Where a robot's harness enters the hollow forearm joint, it must be tied exactly on that joint's axis, so that it twists and does not whip. The tie needs something to hold on to. The datum is the middle between two M3 holes, on the face of their bosses.

- M3 holes: 34 mm apart, on bosses 8 mm across.
- The harness axis runs square to the boss face, 37 mm to one side of the line through the holes, midway between them.
- The bundle is about 13 mm thick. The tie belongs about 18 mm above the boss face.
- The seam of a domed cover lies 24 mm above the boss face, and only the harness may pass it.
- The bundle twists by ±160°. A fitter may tug it with 20 N along its length.
- The tie must not slide along.
- One per robot, 400 a year.

The tie point is 37 mm from the screws and the bundle's radius is 6.5 mm, so the support's surface has to stand 30.5 mm out. A strip of 1.5 mm sheet does this with one bend: it runs out from the foot, then turns up alongside the harness.

The foot is 43 × 9 mm, with two 3.4 mm holes. The strip is 13 mm wide. A 20 N tug acts 32.5 mm from the foot's edge, and 650 N·mm on a section of 13 × 1.5²/6 = 4.9 mm³ gives 133 MPa. DC01 yields at 140 MPa or more, so it holds, with little to spare.

The tongue is 23 mm high, 1 mm short of the cover's seam. At 18 mm a notch in each edge, 5 mm long, narrows it to 8 mm. The tie sits in this waist and cannot slide. Foot, strip and notches are one laser outline, and zinc plating follows the bend.

The model, in CadQuery:

```python
"""Axis cable bracket."""

import cadquery as cq

CLEARANCE = {2.5: 2.9, 3: 3.4, 4: 4.5, 5: 5.5, 6: 6.6, 8: 9, 10: 11}

BRACKET_T = 1.5
AXIS_HOLES, AXIS_FOOT, AXIS_TONGUE, AXIS_Y, AXIS_H, AXIS_TIE, AXIS_WAIST = [(17, 0), (-17, 0)], (43, 9), 13, 29, 23, 18, (8, 5)


def bent_strip(width, heel, y, height):
    t = BRACKET_T
    strip = (
        cq.Workplane("YZ")
        .polyline([(heel, 0), (y + t, 0), (y + t, height), (y, height), (y, t), (heel, t)])
        .close()
        .extrude(width / 2, both=True)
    )
    for point, r in (((0, y + t, 0), 2 * t), ((0, y, t), t)):
        strip = strip.edges("|X").edges(cq.selectors.NearestToPointSelector(point)).fillet(r)
    return strip


def waist_notches(middle):
    width, length = AXIS_WAIST
    x = (width / 2 + AXIS_TONGUE) / 2
    return (
        cq.Workplane("XZ")
        .pushPoints([(x, middle), (-x, middle)])
        .rect(AXIS_TONGUE - width / 2, length)
        .extrude(-AXIS_Y - BRACKET_T)
        .edges("|Y")
        .fillet(1)
    )


foot = (
    cq.Workplane("XY")
    .box(*AXIS_FOOT, BRACKET_T, centered=(True, True, False))
    .edges("|Z")
    .fillet(3)
    .faces(">Z")
    .workplane(origin=(0, 0, BRACKET_T))
    .pushPoints(AXIS_HOLES)
    .hole(CLEARANCE[3])
)

angle = foot.union(bent_strip(AXIS_TONGUE, 0, AXIS_Y, AXIS_H)).cut(waist_notches(AXIS_TIE))

result = angle
```
